Behind a beach robot's brush, litter has to leave the fingers and land on a steep belt. One part should do both. Angles are about the brush's axis, from straight ahead upward.

- Brush: four rows of 12 fingers, each 19 wide with gaps of 7, pitch 26. The gaps begin at radius 26; the tips run at 125.
- Below it a ramp rises rearward at 30 degrees, its surface 128 from the axis. A bottle 65 thick must pass between.
- The belt climbs rearward at 60 degrees; its cleats' tips run 143 behind the axis, measured square to the belt.
- Side plates: 4 thick, inner faces 320 apart.
- A cowl of radius 135 to 137 ends at 120 degrees.
- Brush motor: 62 across, centred 177.5 out at 120 degrees, sliding 5 either way.
- A jam pushes with 72 N at the tips.
- Sand, salt; five a year, no moulds.

Eleven curved blades on one leaning wall mean much cutting and welding in sheet. Printed in PA12 they would come as one piece with their spacing right, but the blades would be too limp.

Each blade is 3 thick and stands in a 7 mm gap, with 2 mm free on either side. It reaches in to radius 28.5, so litter can hardly wrap round the fingers' roots. Its curved lower edge leaves about 77 mm over the ramp for bottles.

Held only along the roof, each is much like a strip 60 wide, 3 thick and 150 long: in PA12 (E about 1700 N/mm²) some 0.4 N sideways at the tip would take up the 2 mm, and the next finger would strike it. Blades, roof and wall are therefore welded 3 mm aluminium sheet, 5052 for the salt, which needs about 17 N for the same 2 mm. The blades' tips taper to 1 mm over their last 15 mm to lead the fingers in. The part weighs about 1.5 kg, some 0.9 more than a printed one.

The roof is slotted for the blades, which run through it in one piece and are notched over the lowest rib. A slotted jig must hold them upright at their pitch of 26 during welding: a tilt of under 1 degree also takes up the 2 mm.

The wall starts at radius 135, rises 210 mm parallel to the belt and stays 97 clear of the cleats. An upright bottle meets it and is laid over onto the belt. A short roof carries on the cowl's line.

The blades continue up the wall's front as stiffeners and are cut away at radius 38 round the motor, 2 mm more than its slide needs. Three cross ribs end in bosses, all of aluminium too. The bosses are tapped M4 and take six stainless machine screws M4 x 12 through the side plates, set in thread-locker, which also keeps salt water out of the threads. The side facing the belt stays smooth.

CAD program (CadQuery, mm):

```python
"""Stripper. Its blades stand between the brush's fingers and peel the litter off them; its wall lays long pieces over onto the belt.

The origin lies 450 behind the brush's axis and 129 below it, midway between the side plates; x points ahead and z up."""

import math
import cadquery as cq


def polar(centre, radius, degrees):
    return centre[0] + radius * math.cos(math.radians(degrees)), centre[1] + radius * math.sin(math.radians(degrees))


SIDES = (-1, 1)
M4_CORE = 3.3  # the bosses are tapped M4
WALL = 3  # aluminium sheet 5052, welded
TIP_T, TIP_L = 1, 15  # the blades' tips taper to this thickness over this length
TENSION = 5
INCLINE = 60
HEAD_IN = 160
BRUSH = (450, 129)
CORE_D = 48
FINGERS = 12
FINGER_PITCH = 26
COMB_SPINE = 26
COWL_R, COWL_T, COWL_ARC = 135, 2, (35, 120)
STRIPPER_EDGE, STRIPPER_WALL, STRIPPER_SCREWS = [(32, 270), (77, 190), (COWL_R, 140)], 210, [(20, 8), (85, 8), (185, 8)]  # radius and angle about the brush; along the wall and before it
PULLEY_TEETH = 24
PULLEY_PITCH = 5
BRUSH_BELT_TEETH = 95
MOTOR_ANGLE = 120
PULLEYS_APART = (BRUSH_BELT_TEETH - PULLEY_TEETH) * PULLEY_PITCH / 2
BRUSH_MOTOR = polar(BRUSH, PULLEYS_APART, MOTOR_ANGLE)
MOTOR_D = 62


def on_stripper(along, before=0):
    return polar(polar(polar(BRUSH, *STRIPPER_EDGE[-1]), along, 180 - INCLINE), before, 90 - INCLINE)


SLOPE = 180 - INCLINE

half, roof, root = HEAD_IN - 0.1, COWL_R + COWL_T - WALL, COWL_ARC[1] + 1
edge = [polar(BRUSH, *point) for point in STRIPPER_EDGE]
eave = [polar(BRUSH, roof, root), polar(BRUSH, COWL_R + COWL_T, root)]
screws = [on_stripper(*screw) for screw in STRIPPER_SCREWS]

stripper = (
    cq.Workplane("XZ")
    .polyline([edge[-1], *eave, on_stripper(3.5, WALL), on_stripper(STRIPPER_WALL, WALL), on_stripper(STRIPPER_WALL)])
    .close()
    .extrude(half, both=True)
)

blade = (
    cq.Workplane("XZ")
    .moveTo(*edge[0])
    .threePointArc(edge[1], edge[2])
    .polyline([on_stripper(70, 1), *eave[::-1], polar(BRUSH, CORE_D / 2, 180), BRUSH], includeCurrent=True)
    .close()
    .extrude(WALL / 2, both=True)
)
for centre, radius in ((BRUSH, COMB_SPINE + 2.5), (BRUSH_MOTOR, MOTOR_D / 2 + TENSION + 2)):
    blade = blade.cut(cq.Workplane("XZ").moveTo(*centre).circle(radius).extrude(WALL, both=True))
for side in SIDES:  # both flanks of each tip are tapered, to lead the fingers in
    flank = (
        cq.Workplane("XY")
        .polyline([
            (BRUSH[0] - TIP_L, side * WALL / 2),
            (BRUSH[0], side * TIP_T / 2),
            (BRUSH[0] + 1, side * TIP_T / 2),
            (BRUSH[0] + 1, side * WALL),
            (BRUSH[0] - TIP_L, side * WALL),
        ])
        .close()
        .extrude(BRUSH[1], both=True)
    )
    blade = blade.cut(flank)
for k in range(FINGERS - 1):
    stripper = stripper.union(blade.translate((0, (k + 1 - FINGERS / 2) * FINGER_PITCH, 0)))

# a rib from screw to screw
ribs = cq.Sketch().push(screws).rect(WALL, 12, angle=SLOPE)
stripper = stripper.union(cq.Workplane("XZ").placeSketch(ribs).extrude(half - 1, both=True))

for side in SIDES:
    ends = cq.Workplane("XZ", origin=(0, side * half, 0)).pushPoints(screws)
    stripper = stripper.union(ends.circle(13 / 2).extrude(side * 18, combine=False))
for side in SIDES:
    ends = cq.Workplane("XZ", origin=(0, side * half, 0)).pushPoints(screws)
    stripper = stripper.cut(ends.circle(M4_CORE / 2).extrude(side * 15, combine=False))

result = stripper
```
